On a drone's spray boom, a hose leaves the tube through a hole in its underside. The hole takes away much of the section, and this part makes up for it.

With the hole's centre as datum and outward as positive:
- The boom is an aluminium tube of 30 mm with a 1.5 mm wall; it ends at +178 mm.
- The hole is 20 mm across, and the hose with its grommet must still pass.
- A clamp for the outer spray head starts at +58 mm.
- Parts slide on from the boom's tip.
- Load: a knock of 100 N at the tip, up or down.

Crop chemicals run along the boom. We build 1,000 aircraft a year with two booms each.

A sleeve round the tube puts metal back just where the hole removes it. Drawn 6061-T6 tube, 34 mm outside with a 1.9 mm wall, has a 30.2 mm bore: it slides over the boom and leaves 0.1 mm all round for adhesive. It is sawn to length, drilled in a jig and anodised.

The knock bends the boom with 100 N × 0.178 m = 17.8 N m at the hole. The bare tube would see about 44 MPa at the hole's edge; tube and sleeve together see about 16 MPa, before any local peak.

It runs from -28 to +57.5 mm, so it covers the hole with bonded length on both sides and stops 0.5 mm short of the clamp. Its own 20 mm hole lines up with the tube's.

The model, in CadQuery:

```python
"""Boom ferrule. Backs the tube at the outer hose's hole, whose centre lies at X = 700. X runs outward along the boom, Z up."""

import cadquery as cq

BOOM_TO = 878
HOSE_HOLES_X = (415, 700)
HOSE_HOLE_D = 20
TIP_L = 120
TIP_SLEEVE_FROM = 672


def tube(d, wall, x0, x1):
    return cq.Workplane("YZ", origin=(x0, 0, 0)).circle(d / 2).circle(d / 2 - wall).extrude(x1 - x0)


FERRULE, FERRULE_SPAN = (34, 1.9), (TIP_SLEEVE_FROM, BOOM_TO - TIP_L - 0.5)

hose_hole = cq.Workplane("XY", origin=(HOSE_HOLES_X[1], 0, 0)).circle(HOSE_HOLE_D / 2).extrude(-FERRULE[0])

result = tube(*FERRULE, *FERRULE_SPAN).cut(hose_hole)
```
